Under a wheelbarrow's tray, two of these cross like an X, tying each rear corner of the frame to the opposite front side. One pattern must serve for both.

Sizes in mm, measured from the crossing point, on the frame's centre line:
- each runs at 42° to the centre line, so they cross at 84°;
- at the back it butts against an upright steel face 185 behind the crossing;
- at the front it meets the inner side of a 32 diameter tube, about 165 along its own length, where the tube turns away from it by 54°;
- a 3 thick disc lies on the crossing and carries the tray floor, which is 18 above the crossing point;
- the disc brings down up to 393 N, shared by the two.

All joints are welded and then painted. The yearly need is 100,000.

Standing a flat bar on edge makes it stiff under the disc and leaves a straight top edge for it. The floor is 18 above the crossing point and the disc takes 3, so 30 deep strip centred there fits exactly.

The two bars are halved into each other. At 84°, a 3 mm bar needs a slot of 3.33, and 3.7 lets it drop in. The slot leaves 13.5 mm of depth. With 197 N on each bar and its ends taken as free, that section sees about 213 MPa even if the weld adds nothing, so I use S355.

The front end is bent by 54° into a short tab that lies along the tube and gives the weld some length. Turning the piece over puts slot and tab right for the other side, so one tool does both. It is slotted and cropped from strip of its own width, and the tab is bent on a brake with a 6 mm inside radius.

CAD program (CadQuery, mm):

```python
"""Diagonal, drawn on its side: the origin is the crossing point, x runs forward along the bar, and y stands upright in use, up on one bar and down on the other."""

import math

import cadquery as cq

PLATE_T = 3  # plates and bars
CORNER_R = 1.5  # punched corners
DIAGONAL_H = 30
DIAGONAL_REAR, DIAGONAL_FRONT = 247.55, 164.6  # from the crossing
TAB_L, TAB_ANGLE, TAB_R = 18, 54, 6  # the front end lies along the tube under its weld
HALVING_W = 3.7  # the diagonals are halved into each other

# middle line of the bent bar
tab_x, tab_z = math.cos(math.radians(TAB_ANGLE)), math.sin(math.radians(TAB_ANGLE))
setback = (TAB_R + PLATE_T / 2) * math.tan(math.radians(TAB_ANGLE / 2))
path = (
    cq.Workplane("XZ")
    .moveTo(-DIAGONAL_REAR, 0)
    .lineTo(DIAGONAL_FRONT - setback, 0)
    .tangentArcPoint((DIAGONAL_FRONT + setback * tab_x, setback * tab_z), relative=False)
    .lineTo(DIAGONAL_FRONT + TAB_L * tab_x, TAB_L * tab_z)
)

halving = (
    cq.Workplane("XY")
    .box(HALVING_W, DIAGONAL_H + CORNER_R, PLATE_T, centered=(True, False, True))
    .edges("|Z")
    .fillet(CORNER_R)
    .translate((0, -CORNER_R, 0))
)

diagonal = (
    cq.Workplane("YZ", origin=(-DIAGONAL_REAR, 0, 0))
    .rect(DIAGONAL_H, PLATE_T)
    .sweep(path)
    .cut(halving)
)

result = diagonal
```
